In a robot scrubber, a roller 80 mm in diameter and 400 mm long turns against the travel and throws crumbs and water forward; this part must lead them up inside the hood, and 1,500 a year are needed. From the roller's axis, which is 40 mm above the floor, the hood's front wall is a 1.52 mm sheet whose front face lies 47 mm ahead and whose lower edge is 15 mm below. As the roller wears the deck sinks by up to 10 mm, and litter and tile joints pass underneath from the front. A side brush of 102 mm radius turns close to the floor, centred 136 mm ahead of the axis and 174 mm right of the middle. Water and detergent are always present.

The gap from hood to floor must be closed by something that gives way, so this is an EPDM profile, cut to length from one constant section. EPDM stands up to water and detergent.

A groove 5 mm deep and 1.22 mm wide grips the 1.52 mm sheet, and is glued to it, since soft legs 1.3 mm thick can't be trusted to hold by their pinch alone when wet. From there a lip that thins from about 3 mm to under 2 mm slopes down and back to 1 mm above the floor. Because it trails, litter and joints fold it toward the rear, and so does the floor when the deck sinks. A lip pointing forward would dig in.

The lip keeps at least 4 mm from a new roller, enough for crumbs to ride up between them. On the left it runs to the roller's end. On the right it stops 120 mm from the middle, where its lowest 13 mm stay about 9 mm clear of the side brush's circle; carried on to the roller's end it would be struck as the deck sinks. That leaves the gap open along the roller's last 80 mm: the side brush has swept that strip first, but water and the few crumbs left there can still fly out forward. The length is 320 mm.

CAD program (CadQuery, mm):

```python
"""Ramp, placed as in the robot: the origin lies on the floor, in the middle of the width and 150 mm behind the roller's axis; -y is forward, +x left and +z up."""

import cadquery as cq

SKIRT_Z = 25
THIN = 1.52
ROLLER_L = 400
HOOD_Y = -197
RAMP_TIP, RAMP_KNEE, RAMP_GRIP = (-175, 1), (-189, 13), 5
RAMP_X = (-120, ROLLER_L / 2)  # it ends short of the side brush, which has swept that strip


def ramp_section():
    """A rubber profile on the hood's front edge, which leads up what the roller throws forward. Its lip trails: litter, joints and the floor under a worn roller fold it back."""
    front, back, top, heel, (y, z) = HOOD_Y + 0.15, HOOD_Y + THIN - 0.15, SKIRT_Z + RAMP_GRIP, SKIRT_Z - 2, RAMP_KNEE
    return [RAMP_TIP, (RAMP_TIP[0] + 2.5, RAMP_TIP[1]), (y + 1.3, z + 1.2), (back + 1.3, heel), (back + 1.3, top), (back, top), (back, SKIRT_Z),
            (front, SKIRT_Z), (front, top), (front - 1.3, top), (front - 1.3, heel), RAMP_KNEE]


result = (
    cq.Workplane("YZ")
    .workplane(offset=RAMP_X[0])
    .polyline(ramp_section())
    .close()
    .extrude(RAMP_X[1] - RAMP_X[0])
)
```
